This shaft turns a gear motor's torque into the pull that shuts a gripper, and must hold that pull with the motor off. Datum: the front face of its bearing pair, forward positive.

- Nut: brass, Tr8 × 2, 15 mm long, greased; over its travel it covers +7.3 to +28.8 mm.
- Ahead of the nut is a blind bore of 8.5 mm, whose end comes back to +32.3 mm.
- Bearings: 8 mm bore, from 0 to −14 mm, inner rings 12.5 mm outside, clamped axially against the shaft.
- Behind them: a locknut M8 × 1, 9.2 mm high, then a coupling hub with a 6 mm bore from −25 to −32 mm and an M3 set screw.
- Load: 0.73 N m and 1,060 N, either way.
- Dry housing; 800 a year.

Holding without power settles the thread: at 2 mm lead on a 7 mm pitch diameter the angle is 5.2°, which locks while friction stays above about 0.09. I turn the screw from 303 stainless, which cuts cleanly, and grind the bearing journal.

The thread runs from +7 to the tip at +31 mm, so the nut is always fully engaged and the tip stays 1.3 mm clear of the blind bore. A collar of 11.5 × 3 mm bears on the inner ring without touching the outer one; the M8 × 1 thread behind clamps both rings against it.

The thread's run-out, 5.4 mm across, is the weakest section ahead of the bearings. There 1,060 N gives 46 MPa and 0.73 N m gives 24 MPa in shear, about 62 MPa combined.

The tail is 5.98 mm for the coupling, with a 7 mm flat under the set screw so that it cannot slip or burr the shaft's round.

CAD program (build123d, mm):

```python
"""Lead screw. z = 0 is the front face of the bearing pair, and z runs backward to the coupling: the brief's forward places are negative here."""

import math
from build123d import *

LEAD_IN = 0.5  # bevel on the tail's end
STUD_RELIEF = 1.6
BEARING_BORE = 8
BEARING_WIDTH = 7
SCREW_D, SCREW_ROOT, LEAD, FLANK_ANGLE = 8, 5.5, 2, 30  # Tr8 x 2
SCREW_TIP, SCREW_RELIEF, SCREW_NECK_D = 31, 4, 5.4  # tip from the bearing
THRUST_COLLAR_D, THRUST_COLLAR = 11.5, 3
JOURNAL_D = BEARING_BORE + 0.005  # k5, ground
LOCK_RELIEF_D = 6.6
LOCK_THREAD = 10.5
SHAFT_D, SHAFT_FLAT, SHAFT_PLAY = 6, 5.5, 0.02  # motor shaft and the screw's tail
SCREW_TAIL, SCREW_FLAT_LENGTH = 32, 7  # tail from the thrust collar
DOWN = (Align.CENTER, Align.CENTER, Align.MAX)


def half_section(corners):
    """Half of a turned section, from its corners as (diameter, z)."""
    with BuildSketch(Plane.XZ) as section:
        Polygon(*[(d / 2, z) for d, z in corners], align=None)
    return section.sketch


def thread_turn(inner, outer, inner_width, outer_width):
    """One turn of a right-hand trapezoidal groove whose middle crosses +x at z = 0."""
    with BuildPart() as turn:
        with BuildLine() as path:
            Helix(LEAD, LEAD, (inner + outer) / 4)
        sweep(half_section([(inner, -inner_width / 2), (outer, -outer_width / 2), (outer, outer_width / 2), (inner, inner_width / 2)]), path.wire(), is_frenet=True)
    return turn.part


def groove_width(d):
    """Width of the lead screw's groove at that diameter; half the lead on the pitch line."""
    return LEAD / 2 + (d - SCREW_D + LEAD / 2) * math.tan(math.radians(FLANK_ANGLE / 2))


SCREW_THREAD_END = -THRUST_COLLAR - SCREW_RELIEF
LOCK_START = 2 * BEARING_WIDTH
LOCK_END = LOCK_START + LOCK_THREAD
SCREW_FRONT = [(SCREW_NECK_D, -SCREW_TIP), (SCREW_D, (SCREW_D - SCREW_NECK_D) / 2 - SCREW_TIP), (SCREW_D, SCREW_THREAD_END), (SCREW_NECK_D, SCREW_THREAD_END),
               (SCREW_NECK_D, -THRUST_COLLAR), (THRUST_COLLAR_D, -THRUST_COLLAR)]
SCREW_REAR = [(THRUST_COLLAR_D, 0), (JOURNAL_D, 0), (JOURNAL_D, LOCK_START - STUD_RELIEF), (LOCK_RELIEF_D, LOCK_START - STUD_RELIEF), (LOCK_RELIEF_D, LOCK_START),
              (BEARING_BORE, LOCK_START), (BEARING_BORE, LOCK_END - 0.7), (LOCK_RELIEF_D, LOCK_END), (SHAFT_D - SHAFT_PLAY, LOCK_END),
              (SHAFT_D - SHAFT_PLAY, SCREW_TAIL - LEAD_IN), (SHAFT_D - SHAFT_PLAY - 2 * LEAD_IN, SCREW_TAIL)]

groove = thread_turn(SCREW_ROOT, SCREW_D + 0.4, groove_width(SCREW_ROOT), groove_width(SCREW_D + 0.4))
with BuildPart() as screw:
    revolve(half_section([(0, -SCREW_TIP), *SCREW_FRONT, *SCREW_REAR, (0, SCREW_TAIL)]), Axis.Z)
    for z in range(-SCREW_TIP - 1, SCREW_THREAD_END, LEAD):
        with Locations((0, 0, z)):
            add(groove, mode=Mode.SUBTRACT)
    with Locations((0, SHAFT_FLAT, SCREW_TAIL)):
        Box(SHAFT_D, SHAFT_D, SCREW_FLAT_LENGTH, align=DOWN, mode=Mode.SUBTRACT)  # flat for the set screw

result = screw.part
```
